The turning output of a welding robot's wrist, to which users bolt their torch. 400 a year.

Datum: tool face at 0, minus toward the arm.
- Tool side: ISO 9409-1-63-4-M6 (80 mm outside, 40 mm bore, four M6 and a 6 mm pin on 63 mm).
- Crossed roller bearing, 70 mm bore, from −34 to −21. This piece and a ring gear clamp its inner ring. The gear reaches forward to −28.3 in the bearing's bore and is held by eight M4 screws from behind, on 61 mm.
- Outer lip seal for an 80 mm shaft, standing still, from −18 to −10.
- Inner lip seal 45 × 52 × 4 mm, carried by this piece from −28 to −24, running on a fixed 45 mm tube that ends at −20.
- A 4 mm gauge pin must enter from the side at zero.
- The torch sits on an insulating disc, whose skirt covers this piece's rim from 0 back to −6.
- Load: 6 kg, 100 mm ahead; 34 N m twist.

The standard fixes the front, the bearing and seals fix the back, and one steel piece can join them in 28 mm of length. I turn it from C45 and drill it from both faces. Steel gives the M4 and M6 threads strength for repeated tool changes, and a surface for the seal lip. It is blackened.

The standard's 80 mm outside also serves as the outer seal's running surface, so no extra step is needed. At −21 it drops to a 70 mm journal, and that shoulder clamps the bearing. The journal ends at −28, 0.3 mm from the gear, so the screws pull on the bearing ring and not on the gear.

The inner seal sits in a 52 mm bore. The M4 holes lie midway between it and the journal, with 2.5 mm of steel on each side. They are 22.5° away from the M6 holes.

In front of the inner seal the bore is 46 mm as far as −19, 1 mm past the fixed tube. The gauge hole is at −5, in front of the outer seal. The disc's skirt covers it, so the torch and disc must come off before the gauge pin goes in.

The outer seal slides on from the front. The edge there is broken by only 0.5 mm, and the lip also crosses the gauge hole, so the seal must be fitted over a thin tapered sleeve.

The model, in CadQuery:

```python
"""Tool flange."""

import math
import cadquery as cq

DRILL_POINT, JIG_POINT = 140, 118
LEAD_IN, PLAY = 0.5, 0.04
PITCH = {3: 0.5, 4: 0.7, 5: 0.8, 6: 1.0, 8: 1.25, 10: 1.5, 12: 1.75, 16: 2.0}


def zero_hole(places):
    """One of a pair across a joint. With the joint at zero the two are parallel and take the pins of the mastering gauge."""
    return drill_holes(places, 6, d=4, point=JIG_POINT)


WRIST_LENGTH = 106
J6_BEARING = (70, 100, 13)
LINER_SEAL = (45, 52, 4)
J6_BEARING_FROM = 72
J6_BEARING_TO = J6_BEARING_FROM + J6_BEARING[2]
RING_WEB_TO = 78
RING_PCD = 61
J6_LINER_OD = LINER_SEAL[0]
J6_LINER_TO = 86
FLANGE_OD, FLANGE_BORE, FLANGE_PCD, FLANGE_PIN = 80, 40, 63, 6  # ISO 9409-1-63-4-M6
FLANGE_BACK = RING_WEB_TO - WRIST_LENGTH


def drilled(depth, tap, d):
    """The drill for a row of holes, and how deep its full diameter goes."""
    if tap:
        return round(tap - PITCH[tap] + 0.01, 1), depth + 2.5 * PITCH[tap]
    return d - 0.2, depth + 0.6


def drill_holes(places, depth, tap=0, d=0, point=DRILL_POINT):
    """Drills for tapped (tap) or reamed (d) holes, sunk against the normal of the workplane."""
    drill, deep = drilled(depth, tap, d)
    size = (tap or d) / 2
    tip = deep + drill / 2 / math.tan(math.radians(point / 2))
    tool = (
        cq.Workplane("XZ")
        .polyline([(0, 0), (size, 0), (size, -depth), (drill / 2, -depth), (drill / 2, -deep), (0, -tip)])
        .close()
        .revolve(360, (0, 0, 0), (0, 1, 0))
        .val()
    )
    return places.eachpoint(lambda loc: tool.moved(loc), useLocalCoordinates=True)


J6_JOURNAL = J6_BEARING[0] - 0.01
LINER_ROOM = J6_LINER_OD + 1
FLANGE_SHOULDER, LINER_SEAL_TO, LINER_ROOM_TO = J6_BEARING_TO - WRIST_LENGTH, FLANGE_BACK + LINER_SEAL[2], J6_LINER_TO + 1 - WRIST_LENGTH

# half section (radius, height), with the outside corners chamfered
journal, rim = J6_JOURNAL / 2, (FLANGE_OD - PLAY) / 2
bore, room, seal = FLANGE_BORE / 2, LINER_ROOM / 2, LINER_SEAL[1] / 2
TOOL_FLANGE = [
    (journal - LEAD_IN, FLANGE_BACK),
    (journal, FLANGE_BACK + LEAD_IN),
    (journal, FLANGE_SHOULDER),
    (rim - LEAD_IN, FLANGE_SHOULDER),
    (rim, FLANGE_SHOULDER + LEAD_IN),
    (rim, -LEAD_IN),
    (rim - LEAD_IN, 0),
    (bore + LEAD_IN, 0),
    (bore, -LEAD_IN),
    (bore, LINER_ROOM_TO + LEAD_IN),
    (bore + LEAD_IN, LINER_ROOM_TO),
    (room, LINER_ROOM_TO),
    (room, LINER_SEAL_TO + LEAD_IN),
    (room + LEAD_IN, LINER_SEAL_TO),
    (seal, LINER_SEAL_TO),
    (seal, FLANGE_BACK + LEAD_IN),
    (seal + LEAD_IN, FLANGE_BACK),
]

back = cq.Plane(origin=(0, 0, FLANGE_BACK), xDir=(1, 0, 0), normal=(0, 0, -1))
RING_GEAR_TAPS = drill_holes(cq.Workplane(back).polarArray(RING_PCD / 2, 22.5, 360, 8), 8, tap=4)
FLANGE_TOOL_HOLES = drill_holes(cq.Workplane("XY").polarArray(FLANGE_PCD / 2, 45, 360, 4), 12, tap=6)
FLANGE_PIN_HOLE = drill_holes(cq.Workplane("XY").pushPoints([(FLANGE_PCD / 2, 0)]), 6, d=FLANGE_PIN)
FLANGE_ZERO = zero_hole(cq.Workplane("XZ", origin=(0, -FLANGE_OD / 2, -5)).pushPoints([(0, 0)]))

result = (
    cq.Workplane("XZ")
    .polyline(TOOL_FLANGE)
    .close()
    .revolve(360, (0, 0, 0), (0, 1, 0))
    .cut(RING_GEAR_TAPS)
    .cut(FLANGE_TOOL_HOLES)
    .cut(FLANGE_PIN_HOLE)
    .cut(FLANGE_ZERO)
)
```
